In a hand-set regulator, a nut that can't rotate climbs a turning screw and compresses the main spring. Distances are from the underside of the screw's collar, where the nut rests at the lowest setting.
- Screw: steel, M10×1.25 left-hand, greased, turned by hand under load.
- Six turns must end on a stop nut, 13 mm across flats, whose face is 21.5 mm away.
- Spring: 29 mm outside, 17.8 mm inside, up to 2.1 kN; the nut must seat it and keep it central.
- Guide: a cast aluminium hexagon, 30.8 mm across flats at the nut's rest position and slightly wider further down, with corners of 2 to 3 mm radius.
- Dry, indoor air. 4,000 a year.

Six turns of 1.25 mm are 7.5 mm, so the nut must be 21.5 − 7.5 = 14 mm long for its end to land on the stop at the right moment. That length is divided between a 4 mm flange and a 10 mm boss.

The flange is a 30 mm hexagon, free to slide in the 30.8 mm guide but too large to turn in it. Its corners are turned down to 33.6 mm, clear of the guide's rounded corners. The 17 mm boss enters the spring with 0.4 mm of clearance a side and centres it.

Brass C360 runs on the greased steel screw without galling. The thread goes through the whole 14 mm, so 2.1 kN presses on its flanks with only about 10 MPa. At the root of the flange the spring bends the brass to about 50 MPa.

The nut is turned from hexagon bar and tapped left-handed.

The part in CadQuery (millimetres):

```python
"""Adjusting nut.

z = 0 is the flange's spring face. The face that rests against the screw's collar is at z = 4,
and the boss points down (-z), toward the stop nut.
"""

import math

import cadquery as cq

ADJUST_THREAD = (10, 1.25)
NUT_AF = 30
NUT_T = 4
BOSS_D = 17
BOSS_L = 10


def hex_rim(af, z0, z1):
    """The turned outline of a hexagon from z0 to z1: corners taken off, both edges chamfered."""
    flat, corner = af / 2 - 0.2, round(0.56 * af, 1)
    slope = round((corner - flat) / 2, 1)
    return [(flat, z0), (corner, z0 + slope), (corner, z1 - slope), (flat, z1)]


ADJUSTING_NUT = [(BOSS_D / 2 - 1, -BOSS_L), (BOSS_D / 2, 1 - BOSS_L), (BOSS_D / 2, 0), *hex_rim(NUT_AF, 0, NUT_T)]

hexagon = cq.Workplane("XY").polygon(6, NUT_AF / math.cos(math.pi / 6)).extrude(BOSS_L, both=True)

nut = (
    cq.Workplane("XZ")
    .polyline([(0, -BOSS_L), *ADJUSTING_NUT, (0, NUT_T)])
    .close()
    .revolve(360, (0, 0, 0), (0, 1, 0))
    .intersect(hexagon)
    .faces(">Z")
    .workplane(origin=(0, 0, NUT_T))
    .hole(ADJUST_THREAD[0])
)

result = nut
```
